Eight of these hold the two plastic nose covers of a sweeper to its steel frame, so we need 1,200 a year.

Take the screw's centre as datum. A bracket on the cover carries an M6 screw inside a steel sleeve, 10 mm in diameter and 3 mm long, which passes through your part from front to back. An 18 mm washer closes it behind. The frame offers the flat front of an upright 30 mm square tube, whose near edge is 14 mm outboard of the screw.

The cover grows 2 mm sideways in the sun, and the tube may stand 3 mm out of place. The joint has to take both, either way, without clamping the cover. Each lug carries about 25 N downward. It gets damp behind the nose.

Growth and frame error add up to 5 mm each way, so the sleeve needs a slot, not a hole. A slot 21 mm long and 12 mm wide gives a 10 mm sleeve 5.5 mm to each side and 1 mm up and down. Behind the lug, the washer's edge starts 5 mm from the tube's side. That is just the travel needed, so weld the lug only on the tube's front and leave that side free of weld.

The sheet is 2.5 mm thick. The sleeve is 3 mm long, so the screw clamps sleeve and washer and leaves the lug 0.5 mm of play to slide in.

The outline is 47 × 30 mm. It laps 15 mm on to the tube for welding, and 3.5 mm remain between the slot's end and the tube's edge. Above and below the slot 9 mm of steel are left, ample for 25 N. A flat piece of S235 cut by laser needs no bend and no tool, and being symmetrical top to bottom it fits left and right. It is powder coated with the frame.

The part in FreeCAD (millimetres):

```python
"""Nose lug, drawn lying flat: the origin is the screw's centre, in the middle of the sheet; x points outboard and y up."""

import FreeCAD as App
import Part
from FreeCAD import Vector

HALF = 580  # half of the width over the panels
SKIN = 2
BOND = 3
INSIDE = HALF - SKIN
FRAME_HALF = INSIDE - BOND
CAGE_X = FRAME_HALF - 15
NOSE_BOLT_X = 531
NOSE_LUG, NOSE_SLOT = 2.5, (21, 12)  # each nose slides on sleeves in the slots of four lugs, 5.5 each way: 2 for the sun's heat, 3 for the frame's errors


def oblong(u0, u1, v0, v1, thickness, radius=3):
    """A flat piece about its middle plane, with rounded corners."""
    panel = Part.makeBox(u1 - u0, v1 - v0, thickness, Vector(u0, v0, -thickness / 2))
    corners = [e for e in panel.Edges if e.BoundBox.ZLength > thickness / 2]
    return panel.makeFillet(radius, corners)


def slot(length, width, depth):
    """A slot along x, centred on the origin, with its length over the round ends."""
    r = width / 2
    c = length / 2 - r
    z = -depth / 2
    wire = Part.Wire([
        Part.LineSegment(Vector(-c, -r, z), Vector(c, -r, z)).toShape(),
        Part.Arc(Vector(c, -r, z), Vector(c + r, 0, z), Vector(c, r, z)).toShape(),
        Part.LineSegment(Vector(c, r, z), Vector(-c, r, z)).toShape(),
        Part.Arc(Vector(-c, r, z), Vector(-c - r, 0, z), Vector(-c, -r, z)).toShape(),
    ])
    return Part.Face(wire).extrude(Vector(0, 0, depth))


lug = oblong(-18, CAGE_X - NOSE_BOLT_X, -15, 15, NOSE_LUG)
lug = lug.cut(slot(*NOSE_SLOT, 2 * NOSE_LUG))

result = lug
Part.show(result)
```
